Please design the soft part of a small suction cup that lifts dry sheet, glass and cardboard. We need 100,000 a year.

Heights run down from the underside of a flat 15 mm metal flange, on which the part bears. Below the flange is a 6.3 mm stem, 3.5 mm long, then an 8.5 mm head, 2.2 mm long, flat behind and rounded in front. A stiff ring, bore 12.4, outside 14, sits round the part from 2 to 4 mm down.

Flat work is first met 8 mm down and may rise 2 mm. Domes go down to 18 mm radius. Thin sheet must not be sucked in.

It holds 14.5 N at -60 kPa, 19 N at -90 kPa and 8.5 N sideways, and stays on the head to 38 N. Air leaves through the head, and a 4 mm hex key must reach it. Neighbours are at 25 mm centres. Expect -10 to 100 °C and ozone; silicone is barred.

Ozone rules out nitrile, and silicone is barred, so this is chloroprene, moulded to size and stripped warm off its core.

14.5 N at -60 kPa needs 242 mm², a 17.5 mm circle. The lip is 22 mm, with a flat land inward to 17 mm, whose heel seals on domes. On the tightest dome that 17 mm circle gives only 13.6 N at -60 kPa, 6% short; 14.5 N there takes -64 kPa. The skirt thins to a 0.25 mm rim.

Eight cleats, 0.4 mm high, stop the work, and the gaps between them pass the vacuum. Their faces lie on the 18 mm ball that touches the heel, so they don't hold a dome off it.

The head sits in an 8.8 mm pocket, with 0.3 mm left behind it for the throat to spring in. A 5.7 mm bead, stretched by 10% on the stem, is the seal. The ring's groove is 12.6 mm, so the ring grips by 0.2 mm. The suction hole, 7.3 mm at its rounded edge, passes the key and lets the core strip. The corners in the groove and the pocket have 0.2 mm radii against tearing. Holding forces need a test.

The part in build123d (millimetres):

```python
"""Cup. Heights run up from the lip plane; the flange's underside is at CUP_H."""

import math
from build123d import *

LIP_D = 22.0
CUP_H = 8.0
NECK_D = 14.5
SKIRT_H = 2.5
RING_Z = 4.0  # lower flank of the ring's groove
THROAT_D = 6.0  # centre hole in the flat top, under the flange
BEAD_D = 5.7  # sealing bead in the throat, stretched by 10% over the fitting's stem
BEAD_TOP, BEAD_H = 6.9, 1.0
POCKET_PLAY = 0.3  # on diameter round the head, and behind it, so that the throat can spring in there
POCKET_H = 1.2  # of its straight wall
SUCTION_D = 7.0  # where the pocket opens in the floor, clear of the head's nose
LIP_EDGE = 0.25  # a rim of this height in place of a feather edge
LIP_LAND = 2.5  # flat sealing land under the rim; the skirt over it keeps the lip spread under load, and its heel seals on curved work
WORK_R = 18.0  # least radius of the work: a ball of this size meets the land's heel all round, no later than the cleats
FLOOR_D = 14.0  # dished centre of the underside
CLEATS = 8
CLEAT_W = 2.0
CLEAT_H = 0.4
CLEAT_FROM = 4.4  # radius of a cleat's inner end
CLEAT_Z = 0.6  # height of its outer end, which meets flat work first
RUBBER_R = 0.2  # inside blends
GRIP = 0.2  # on diameter, of the groove in the ring
RING_H = 2.0
RING_BORE = 12.4
STEM_H = 3.5  # so long that the ring surrounds the rubber behind the head, also under load
HEAD_D = 8.5
HEEL_D = LIP_D - 2 * LIP_LAND
WORK_Z = -math.sqrt(WORK_R**2 - (HEEL_D / 2) ** 2)  # centre of that ball, and of the floor's dish
DISH_R = WORK_R + CLEAT_H
CLEAT_TO = math.sqrt(WORK_R**2 - (CLEAT_Z - WORK_Z) ** 2)
POCKET_D = HEAD_D + POCKET_PLAY
POCKET_TOP = CUP_H - STEM_H + POCKET_PLAY
GROOVE_D = RING_BORE + GRIP


def floor_z(d):
    """Height of the cup's dished floor at the diameter d."""
    return WORK_Z + math.sqrt(DISH_R**2 - (d / 2) ** 2)


def cleats():
    # The work rests on them, and the gaps between them carry the vacuum to the lip; their faces follow the dish
    with BuildPart() as pads:
        with BuildSketch(Plane.XY.offset(CLEAT_Z)):
            with PolarLocations((CLEAT_FROM + CLEAT_TO) / 2, CLEATS):
                SlotOverall(CLEAT_TO - CLEAT_FROM, CLEAT_W)
        extrude(amount=floor_z(SUCTION_D) - CLEAT_Z)
        with Locations(Location((0, 0, WORK_Z), (0, 0, 180 / CLEATS))):
            Sphere(WORK_R, mode=Mode.SUBTRACT)
    return pads.part


with BuildPart() as cup:
    with BuildSketch(Plane.XZ) as section:
        with BuildLine():
            inside = Polyline(
                (THROAT_D / 2, BEAD_TOP - BEAD_H),
                (THROAT_D / 2, POCKET_TOP),
                (POCKET_D / 2, POCKET_TOP),
                (POCKET_D / 2, POCKET_TOP - POCKET_H),
                (SUCTION_D / 2, floor_z(SUCTION_D)),
            )
            outside = Polyline(
                (FLOOR_D / 2, floor_z(FLOOR_D)),
                (HEEL_D / 2, 0),
                (LIP_D / 2, 0),
                (LIP_D / 2, LIP_EDGE),
                (NECK_D / 2, SKIRT_H),
                (NECK_D / 2, RING_Z),
                (GROOVE_D / 2, RING_Z),
                (GROOVE_D / 2, RING_Z + RING_H),
                (NECK_D / 2, RING_Z + RING_H),
                (NECK_D / 2, CUP_H),
                (THROAT_D / 2, CUP_H),
                (THROAT_D / 2, BEAD_TOP),
            )
            RadiusArc(inside @ 1, outside @ 0, DISH_R)  # floor
            ThreePointArc(outside @ 1, (BEAD_D / 2, BEAD_TOP - BEAD_H / 2), inside @ 0)  # bead
        make_face()
        # Blends in the groove and the pocket, where the rubber would tear
        corners = section.vertices().filter_by_position(Axis.X, 0, GROOVE_D / 2 + RUBBER_R)
        fillet(corners.filter_by(lambda v: v.Y < POCKET_TOP + RUBBER_R or v.X > POCKET_D / 2), RUBBER_R)
    revolve(axis=Axis.Z)
    add(cleats())

result = cup.part
```
